- Closes the top and the upper ends of a robot's control box and carries the battery; one per robot, 100 a year.
- Datum: middle of the box floor's underside, x forward, z up. The top face must lie at z 75.
- The floor tray's end walls stand 160 mm apart outside, up to z 47 at the rear and z 69 in front.
- Side panels seat against the cover's edges, 201 mm apart.
- Tapping screws of 2.9 mm pass cover and tray into the side panels at y ±93.5: z 40 at the rear, z 62 in front.
- A pad of hook and loop tape, 120 x 190 mm, is glued to the middle of the top. It holds a 0.64 kg battery, which pulls with about 31 N in a knock. On the right half the battery's case reaches back to x -71, 4 mm above the top.
- Two voltage converters inside give off heat, which must escape upwards.
- Dry indoor use; must come off with a screwdriver.

The cover shares its screws with the tray, so four screws close the box. It is folded to a U from 1 mm steel and powder coated. At 163 mm outside it is 161 mm inside, 1 mm more than the tray's width. The paint on both parts takes up about 0.3 mm of that, which leaves about 0.35 mm a side. At 162 mm outside it would be just the tray's width inside, about 0.3 mm too tight with the paint, and wouldn't slip over the tray.

The ends are 42 mm high and reach down to z 33. They overlap the rear wall by 14 mm and the front wall by 36 mm, which covers both screw heights with one symmetrical fold.

The tape covers the top from x -60 to 60, so vents in the middle would be blocked. I put six slots behind it, in two rows at x -72 and -66. Each is 50 mm long and 2 mm wide, narrow enough to keep screws and fingers out. Together they open about 600 mm². The battery overhangs about half of the nearer row, so whether they cool the converters enough is to be tested.

The top is otherwise plain, so the tape has a full flat face to stick to.

CAD program (FreeCAD, mm):

```python
"""Box cover."""

import FreeCAD as App
import Part
from FreeCAD import Vector

RIGHT, LEFT = -1, 1
SKIN = 1
BEND = 2  # inside radius of a bend
CLEAR = {2: 2.2, 2.5: 2.7, 3: 3.2, 4: 4.3}  # ISO 273 fine clearance holes
BOX_L = 163  # outside; inside it is 1 mm wider than the tray, for the paint and a sliding fit
BOX_W = 201
BOX_H = 75
BOX_COVER_H = 42
BOX_SCREW_IN = 7
BOX_SCREW_H = {-1: 40, 1: 62}  # rear and front; the front pair lies above the mounts of the robot's arms, which stand before the box, so that a driver reaches it


def rounded_block(half, height, radius):
    """A block as wide as the box, with its two long top edges rounded."""
    block = Part.makeBox(2 * half, BOX_W, height, Vector(-half, -BOX_W / 2, BOX_H - BOX_COVER_H))
    top = block.BoundBox.ZMax
    edges = [e for e in block.Edges
             if abs(e.CenterOfMass.z - top) < 0.01 and abs(e.CenterOfMass.x) > half - 0.01]
    return block.makeFillet(radius, edges)


def slot(x, y, length, width):
    """A slot along y through the top skin."""
    r = width / 2
    s = length / 2 - r
    a, b = Vector(x + r, y - s, BOX_H), Vector(x + r, y + s, BOX_H)
    c, d = Vector(x - r, y + s, BOX_H), Vector(x - r, y - s, BOX_H)
    wire = Part.Wire([
        Part.LineSegment(a, b).toShape(),
        Part.Arc(b, Vector(x, y + s + r, BOX_H), c).toShape(),
        Part.LineSegment(c, d).toShape(),
        Part.Arc(d, Vector(x, y - s - r, BOX_H), a).toShape(),
    ])
    return Part.Face(wire).extrude(Vector(0, 0, -SKIN))


BOX_SCREWS = {end: [(s * (BOX_W / 2 - BOX_SCREW_IN), z) for s in (RIGHT, LEFT)] for end, z in BOX_SCREW_H.items()}


def box_screw_holes():
    return [Part.makeCylinder(CLEAR[3] / 2, BOX_L, Vector(0, y, z), Vector(end, 0, 0))
            for end, spots in BOX_SCREWS.items() for y, z in spots]


half = BOX_L / 2
cover = rounded_block(half, BOX_COVER_H, BEND + SKIN)
cover = cover.cut(rounded_block(half - SKIN, BOX_COVER_H - SKIN, BEND))
slots = [slot(x, y, 50, 2) for x in (-72, -66) for y in (-66, 0, 66)]
cover = cover.cut(box_screw_holes() + slots)

result = cover.removeSplitter()
Part.show(result)
```
